- Seals a small plastic cap to the milled flat of a motor's rear cover, round a hatch through which thin signal wires pass.
- Datum: the middle of the cap's foot, which is 25.4 mm long, 34 wide and has 1.5 corners.
- Hatch: 14 long, 19 wide, corners 4, its middle 3 mm behind the datum, with a metal edge. The encoder's plug, on the ends of the wires, goes down through it after the gasket is laid. It is 5.2 long and 13.5 wide, its middle 2.5 mm behind the datum.
- Four spacer sleeves, 3.5 mm thick, 4.4 in front of and 9.8 behind the datum, 12.5 to each side. They stop the cap 0.8 mm above the flat. They go in after the cap, down through it, and its M2.5 screws follow into tapped holes in the flat.
- Coolant mist outside, up to about 100 °C inside.
- 20,000 wanted yearly.

Both faces are flat and the gap is fixed, so sheet rubber cut on a steel-rule die does the job and no mould is needed. Nitrile stands the coolant. The sheet is 1 mm, which the sleeves squeeze by 20 %.

I keep the full area of the cap's foot and don't cut a narrow frame. A frame would twist when it is laid down, while this piece keeps its shape. The sleeves aren't there yet to locate it, so its four 3.6 mm holes are lined up by eye with the tapped holes, and the sleeves then hold it in place. As drawn, the holes are too tight for that. They leave a 3.5 mm sleeve 0.05 mm all round, which neither the eye nor the die can hit, and a sleeve that lands on rubber doesn't stop the cap at 0.8 mm. The holes must grow to 4 mm, which leaves 0.25 mm all round. A look down the cap's holes then shows whether the way is clear before the sleeves go in.

The opening is 13 x 18 mm, 1 mm less than the hatch each way, and the plug passes it with over 2 mm to spare all round. That leaves a lip of 0.5 mm all round, so the wires rest on rubber before they reach the metal edge. The narrowest land, between the rear holes and the outer edge, is 1.1 mm as drawn and 0.9 mm with 4 mm holes.

The model, in OpenSCAD:

```openscad
// Encoder cap gasket.

$fn = 96;

hatch_x = 122.2;  // the encoder's plug is mated through it
hatch_size = [14, 19];
hatch_r = 4;
gasket_t = 1;
cap_x = 119.2;
cap_len = 25.4;
cap_w = 34;
cap_screws = [for (x = [-4.4, 9.8], y = [-12.5, 12.5]) [x, y]];
sleeve_hole = 3.6;

module rounded_rect(size, r) {
    offset(r = r)
        square([size[0] - 2 * r, size[1] - 2 * r], center = true);
}

linear_extrude(height = gasket_t)
    difference() {
        rounded_rect([cap_len, cap_w], 1.5);
        translate([hatch_x - cap_x, 0])
            rounded_rect([hatch_size[0] - 1, hatch_size[1] - 1], hatch_r);  // its lip keeps the wires off the hatch's edge
        for (p = cap_screws)
            translate(p)
                circle(d = sleeve_hole);
    }
```
